This shell joins a pool robot's cover, its sealed pump pod and the outlet head that turns on top. Owners want to see the pump through it. Heights are above the floor, radii from the central axis.

- **Cover:** face at 109, opening radius 80, raised lip at 103.3. Six screws come from below at radius 94. A key, 5 mm wide, reaches in to 100.5.
- **Pod, 0.73 kg:** hangs by four screws at radius 69, flange top at 101. Its tower reaches 133.5.
- **Inlet ring:** 44 mm across, seated at 138.5, three screws at radius 17.5, bore 38.6.
- **Head:** slides on a 55 mm ring at 139.5; its underside turns at 143.5. It needs two stops, 180° apart, for a 16 mm wide pawl. Raised, the pawl reaches in to radius 68; hanging, it stays outside 76.

All screws are 2.9 mm, thread-forming. 75 litres a minute flow up round the pod to the inlet. Upside down, the head presses with 30 N. 50,000 a year.

To be seen through and still carry the pod, the shell is clear polycarbonate from a polished mould, 3.5 mm thick.

A flat brim of radius 103 lies inside the cover's lip, with a notch for the key. From there the wall rises to a collar of radius 54.5 under the head. Twelve rounded lobes widen the water's way past the pod's flange. They also corrugate the slope, which stiffens it against the head's 30 N.

Four bosses reach down to the pod's flange. Two of them end in a short spigot, so the pod fits only one way. The top has a recess 1 mm deep that centres the inlet ring.

Two fins, 2.5 mm thick, are the stops. They end at radius 70.5, so they catch a raised pawl by over 2 mm and miss a hanging one by over 5. Their tops at 141.5 leave 2 mm under the head. Everything draws straight up or down, without slides.

The model, in FreeCAD:

```python
"""Dome."""

import math
import FreeCAD as App
import Part
from FreeCAD import Vector

DRAFT = 0.6
PLAY = 0.3  # between mouldings that pass each other
DIAGONALS = (45, 135, 225, 315)
PILOT, CLEAR, BOSS = 2.45, 3.2, 6.6  # for thread-forming screws of 2.9
KEY_D, KEY_H = 5.4, 1.5  # a spigot on a screw boss, with which a piece fits one way only
DECK = 109
OPENING_R = 80
DOME_WALL, BRIM_R, COLLAR_R, COLLAR_Z, DOME_TOP = 3.5, 103, 54.5, 129, 139.5
LOBES, LOBE_R, LOBE_AT, LOBE_TILT, LOBE_L = 12, 17, (82, 107), 16, 38
BRIM_SCREW_R, BRIM_SCREWS, EAR_R = 94, 6, 69
BRIM_KEY_TURN, BRIM_KEY_W, BRIM_KEY_L = 45, 5, 2.5
STOP_Y, STOP_T, STOP_TOP = 70.5, 2.5, 141.5
EYE_D = 38.6
JOURNAL_R = 22
RETAINER_SCREW_R = 17.5
RETAINER_SUNK = 1
JET_SKEW = 9
PAWL_W = 16
POD_WALL = 3
POD_TOP = 98


def section(points):
    """A closed outline through (x, z) points; a third number rounds that corner."""
    corners = [Vector(p[0], 0, p[1]) for p in points]
    edges = []
    last = corners[-1]  # a sharp corner
    for k, point in enumerate(points):
        corner = corners[k]
        if len(point) == 3:
            radius = point[2]
            back = (corners[k - 1] - corner).normalize()
            ahead = (corners[(k + 1) % len(corners)] - corner).normalize()
            half = back.getAngle(ahead) / 2
            start = corner + back * (radius / math.tan(half))
            end = corner + ahead * (radius / math.tan(half))
            middle = corner + (back + ahead).normalize() * (radius / math.sin(half) - radius)
            edges.append(Part.LineSegment(last, start).toShape())
            edges.append(Part.Arc(start, middle, end).toShape())
            last = end
        else:
            edges.append(Part.LineSegment(last, corner).toShape())
            last = corner
    return Part.Face(Part.Wire(edges))


def turned(shape, angles):
    """Copies about the upright axis."""
    return [shape.rotated(Vector(0, 0, 0), Vector(0, 0, 1), angle) for angle in angles]


def circle_of(radius, angles):
    return [(radius * math.cos(math.radians(a)), radius * math.sin(math.radians(a))) for a in angles]


def evenly(count, first=0):
    return [first + 360 * k / count for k in range(count)]


def post(d, z0, z1, draft=DRAFT, at=(0, 0)):
    """A round boss or core pin, d across at z0, which narrows by the draft toward z1."""
    base, direction, length = Vector(at[0], at[1], z0), Vector(0, 0, z1 - z0), abs(z1 - z0)
    if not draft:
        return Part.makeCylinder(d / 2, length, base, direction)
    tip = d / 2 - length * math.tan(math.radians(draft))
    return Part.makeCone(d / 2, tip, length, base, direction)


def posts(places, d, z0, z1, draft=DRAFT):
    return [post(d, z0, z1, draft, at) for at in places]


def block(xs, ys, z0, z1, draft=DRAFT):
    """A rib, pad or pocket that spans xs and ys at z0 and narrows by the draft toward z1."""
    lean = abs(z1 - z0) * math.tan(math.radians(draft))
    rims = []
    for z, e in ((z0, 0), (z1, lean)):
        rims.append(Part.makePolygon([
            Vector(xs[0] + e, ys[0] + e, z),
            Vector(xs[1] - e, ys[0] + e, z),
            Vector(xs[1] - e, ys[1] - e, z),
            Vector(xs[0] + e, ys[1] - e, z),
            Vector(xs[0] + e, ys[0] + e, z),
        ]))
    return Part.makeLoft(rims, True, True)


def span(width, middle=0):
    return middle - width / 2, middle + width / 2


BRIM_PLACES = circle_of(BRIM_SCREW_R, evenly(BRIM_SCREWS, 180 / LOBES))
EARS = circle_of(EAR_R, DIAGONALS)
KEYED_EARS = EARS[:2]
RETAINER_SCREWS = circle_of(RETAINER_SCREW_R, evenly(3, 90))
LID_Z = POD_TOP + POD_WALL  # top of the lid's flange


def eye(z0, z1):
    """The pump's inlet; the bosses of the retainer's screws stand into it."""
    return post(EYE_D, z0, z1, draft=0).cut(posts(RETAINER_SCREWS, BOSS, z0, z1, draft=0))


def lobe(radius):
    """One of the water passages round the pod: a leaning barrel with a round end."""
    sides = Part.makePolygon([
        Vector(radius, 0, 0),
        Vector(-LOBE_L, 0, 0),
        Vector(-LOBE_L, 0, -radius),
        Vector(0, 0, -radius),
    ])
    r45 = radius * math.sqrt(0.5)
    end = Part.Arc(Vector(0, 0, -radius), Vector(r45, 0, -r45), Vector(radius, 0, 0)).toShape()
    barrel = Part.Face(Part.Wire(sides.Edges + [end])).revolve(Vector(0, 0, 0), Vector(1, 0, 0), 360)
    barrel.Placement = App.Placement(Vector(LOBE_AT[0], 0, LOBE_AT[1]), App.Rotation(Vector(0, 1, 0), LOBE_TILT))
    return barrel


def make_dome():
    w = DOME_WALL
    origin, upright = Vector(0, 0, 0), Vector(0, 0, 1)

    room = section([
        (0, DECK - 1),
        (OPENING_R + 0.5, DECK - 1),
        (COLLAR_R - w + 0.3, COLLAR_Z - 1.5),
        (COLLAR_R - w, DOME_TOP - w, 1),
        (0, DOME_TOP - w),
    ]).revolve(origin, upright, 360)
    room = room.multiFuse(turned(lobe(LOBE_R - w), evenly(LOBES)))
    room = room.cut(posts(EARS, BOSS + 0.4, COLLAR_Z, LID_Z))

    dome = section([
        (0, DECK),
        (BRIM_R, DECK),
        (BRIM_R - 0.1, DECK + w, 1),
        (OPENING_R + 0.5, DECK + w),
        (COLLAR_R + 0.3, COLLAR_Z),
        (COLLAR_R, DOME_TOP, 3),
        (0, DOME_TOP),
    ]).revolve(origin, upright, 360)
    dome = dome.multiFuse(turned(lobe(LOBE_R), evenly(LOBES)))
    dome = dome.cut(Part.makeBox(300, 300, 100, Vector(-150, -150, DECK - 100))).removeSplitter()

    # the pawl runs against these, with the jet along the travel
    stop = block(span(STOP_T, -PAWL_W / 2 - STOP_T / 2 - 0.15), (COLLAR_R - 3, STOP_Y), STOP_TOP, DECK + 4, draft=-DRAFT)
    dome = dome.multiFuse(turned(stop, evenly(2, JET_SKEW)))

    dome = dome.multiFuse(posts(BRIM_PLACES, BOSS, DECK + 1, DECK + 10))
    dome = dome.cut(posts(BRIM_PLACES, PILOT, DECK, DECK + 8.2))
    dome = dome.cut(room)

    dome = dome.multiFuse(posts(EARS, BOSS - 0.02, DECK, LID_Z))
    dome = dome.cut(posts(EARS, PILOT, LID_Z, DECK + 8))
    dome = dome.multiFuse(posts(KEYED_EARS, KEY_D, LID_Z, LID_Z - KEY_H))
    dome = dome.cut(posts(KEYED_EARS, PILOT, LID_Z - KEY_H, LID_Z, draft=0))

    notch = block((BRIM_R - BRIM_KEY_L - PLAY, BRIM_R + 2), span(BRIM_KEY_W + PLAY), DECK + w, DECK)
    dome = dome.cut(turned(notch, [BRIM_KEY_TURN]))

    dome = dome.cut(eye(DOME_TOP - w, DOME_TOP))
    dome = dome.cut(post(2 * JOURNAL_R + 0.1, DOME_TOP, DOME_TOP - RETAINER_SUNK))
    dome = dome.cut(posts(RETAINER_SCREWS, CLEAR, DOME_TOP - w, DOME_TOP, draft=0))
    return dome.removeSplitter()


result = make_dome()
Part.show(result)
```
